Insulate the floor of a metal tray under a plate that runs at 130 °C. The floor is 182 x 138 mm; positions are from its centre.
- The heater clamps' undersides are 10.1 mm above the floor.
- Four M4 screw heads, 8 mm across with washers, hang down to 6.1 mm above it at (±37.5, ±25).
- A sensor with a 7 mm hexagon hangs lower at (4, 24); its leads leave through the floor, in a grommet that is fitted before the insulation and stands 2.5 mm above the floor, 11.4 mm across.
- A cut-out at (0, -10) passes its terminals through a 32 mm hole in the floor.
- Hexagonal supports, 7 mm over flats, stand at (±78, ±56).
- Cable ties loop through slots, 7 x 5 mm overall, at (26, -42), (-48, -42) and (-48, 0).
- Side insulation will stand on its edges.
- 1,500 a year, fitted by hand before the plate.

With 10.1 mm under the clamps, I use 8 mm of glass-fibre felt, self-adhesive, which leaves 2.1 mm free so that the clamps never press on it. It covers the whole floor, 182 x 138 mm, and so gives the side insulation a base.

Die cutting makes outline and holes in one stroke, and three hole sizes do for everything. The supports (8.1 mm over their corners) and the tie slots get 10 mm. Screw heads and sensor get 13 mm, because they reach below the felt's top and the plate comes down on them blind; 2.5 mm round each head allows for that. The sensor's hole also clears the grommet, by 0.8 mm all round. The cut-out gets 32 mm, to match the floor.

At least 8 mm of felt remains between any two holes and out to the edges, so the pad doesn't tear when it is peeled and laid.

CAD program (CadQuery, mm):

```python
"""Lagging pad."""

import cadquery as cq

SIDES = (-1, 1)
BLOCK = (75, 95, 50)
SPACERS = [(s * 78, t * 56) for s in SIDES for t in SIDES]
CHASSIS = (182, 138)
HEATER_X = BLOCK[0] / 2
HEATER_HOLES = 50
HEATER_SCREWS = [(s * HEATER_X, t * HEATER_HOLES / 2) for s in SIDES for t in SIDES]
CUTOUT_AT = (0, -10)
SENSOR_AT = (4, 24)
CUTOUT_HOLE = 32
TIE_BARS = [(26, -42), (-48, -42), (-48, 0)]
LAGGING_T = 8
PAD_HOLES = {10: TIE_BARS + SPACERS, 13: [*HEATER_SCREWS, SENSOR_AT], CUTOUT_HOLE: [CUTOUT_AT]}

pad = cq.Workplane("XY").rect(*CHASSIS).extrude(LAGGING_T)
for d, places in PAD_HOLES.items():
    pad = pad.faces(">Z").workplane(origin=(0, 0, LAGGING_T)).pushPoints(places).hole(d)

result = pad
```
